We need the piece that carries the front ends of the four suspension hinge pins on a 1:6 petrol buggy. Take the datum at the middle of the front axle, x across the car and z square to the nose plate.

- The plate's top lies at z = -20. It has two 4.4 mm countersunk holes at x = ±22, open from below.
- The pins are 5.95 mm and run fore and aft at (±35, -11) and (±33, 31).
- Between the arms' front ends and the pins' retaining clips there is 10.3 mm.
- A hard landing puts about 170 N sideways on one lower pin here. An upper pin takes about 40 N.
- Stay below z = 55, under the body.

It lives in grit, water and fuel. 2,000 a year.

Four pin positions and two screws lie in one upright plane, so this is a flat plate on edge, injection moulded in PA6-GF30. It is 10 mm thick, which leaves 0.3 mm of play between arms and clips.

A solid plate that thick would sink and cool slowly. I mould a 3.6 mm web inside a 3 mm rim, with a cross rib between the two pairs of pins and a 32 x 11 mm window above it. Both faces draft 1° from a parting in the middle.

Each pin runs in a 13.5 mm boss with a 6.1 mm bore. At 170 N the bearing pressure is 170 / (6 x 10) = 2.8 MPa, so no bush is needed.

Two 8.6 mm columns over the plate's holes take 4.2 mm tapping screws in 14 mm deep pilots, made by a side core. Two small spare screw holes lie in the upper edge.

The part in CadQuery (millimetres):

```python
"""Front holder. x and z are from the middle of the front axle; y = 0 is the middle of the holder's own thickness."""

from math import radians, tan
import cadquery as cq

KICK_DROP = 20
DRAFT = 1
WEB = 3.6
RIB = 3
HOLDER = 10
PILOT = 3.4
PILOT_DEPTH = 14
SMALL_PILOT = 2.3
PIN_HOLE = 6.1
PIN_TUBE = 12
LOWER_PIN = (35, -11)
UPPER_PIN = (33, 31)
FRONT_FEET = 22
SIDES = {1: "left", -1: "right"}


def mirrored(half):
    """The corners of a half outline, and those of its mirror image."""
    return [*half, *((-x, z) for x, z in reversed(half))]


def slab(face, thick):
    """A plate about its parting line, drafted both ways."""
    return cq.Workplane("XZ").placeSketch(face).extrude(thick / 2, taper=DRAFT).mirror("XZ", union=True)


def ribbed(face):
    """A holder's plate: a web inside a rim."""
    inset = face.copy().wires().offset(-RIB, mode="i").reset()
    pocket = (
        cq.Workplane("XZ", origin=(0, HOLDER / 2, 0))
        .placeSketch(inset)
        .extrude((HOLDER - WEB) / 2, taper=DRAFT)
    )
    return slab(face, HOLDER).cut(pocket).cut(pocket.mirror("XZ"))


def pilot(mouth, depth, d, way):
    """A cored hole, d across half way down, with draft."""
    taper = depth * tan(radians(0.6))
    return cq.Workplane(
        obj=cq.Solid.makeCone((d + taper) / 2, (d - taper) / 2, depth, cq.Vector(*mouth), cq.Vector(0, 0, way))
    )


TOP_HOLES = 16
TOP_HOLE_DEPTH = 6
HOLDER_TOP = 35

corners = mirrored([(37, -KICK_DROP), (43, -8), (38, 12), (41, 32), (37, 39), (25, 39), (21, HOLDER_TOP)])
outline = (
    cq.Sketch()
    .polygon([*corners, corners[0]])
    .vertices(">>Y[2]")
    .fillet(10)
    .reset()
    .vertices(">>Y[1] or >>Y[-3]")
    .fillet(6)
    .reset()
    .vertices(">Y")
    .fillet(4)
    .reset()
)
part = ribbed(outline)

# Two spare screw holes in the holder's upper edge.
part = part.union(
    cq.Workplane("XY", origin=(0, 0, HOLDER_TOP - TOP_HOLE_DEPTH - 1.5))
    .pushPoints([(side * TOP_HOLES, 0) for side in SIDES])
    .circle(6.5 / 2)
    .extrude(TOP_HOLE_DEPTH + 0.5)
)
for side in SIDES:
    part = part.cut(pilot((side * TOP_HOLES, 0, HOLDER_TOP + 0.1), TOP_HOLE_DEPTH + 0.1, SMALL_PILOT, -1))

part = part.union(slab(cq.Sketch().push([(0, 5.5)]).rect(76, 3).reset(), HOLDER))
part = part.cut(
    cq.Workplane("XZ", origin=(0, HOLDER, 21.5)).rect(32, 11).extrude(2 * HOLDER).edges("|Y").fillet(5)
)

# Upright bosses for screws that come up through the chassis plate.
part = part.union(
    cq.Workplane("XY", origin=(0, 0, -KICK_DROP))
    .pushPoints([(side * FRONT_FEET, 0) for side in SIDES])
    .circle(8.6 / 2)
    .extrude(PILOT_DEPTH + 2)
)
for side in SIDES:
    part = part.cut(pilot((side * FRONT_FEET, 0, -KICK_DROP), PILOT_DEPTH, PILOT, 1))

for x, z in (LOWER_PIN, UPPER_PIN):
    for side in SIDES:
        eye = (
            cq.Workplane("XZ", origin=(side * x, 0, z))
            .circle((PIN_TUBE + 1.5) / 2)
            .extrude(HOLDER / 2, taper=DRAFT)
            .mirror("XZ", union=True)
        )
        pin = cq.Workplane("XZ", origin=(side * x, HOLDER, z)).circle(PIN_HOLE / 2).extrude(2 * HOLDER)
        part = part.union(eye).cut(pin)

result = part
```
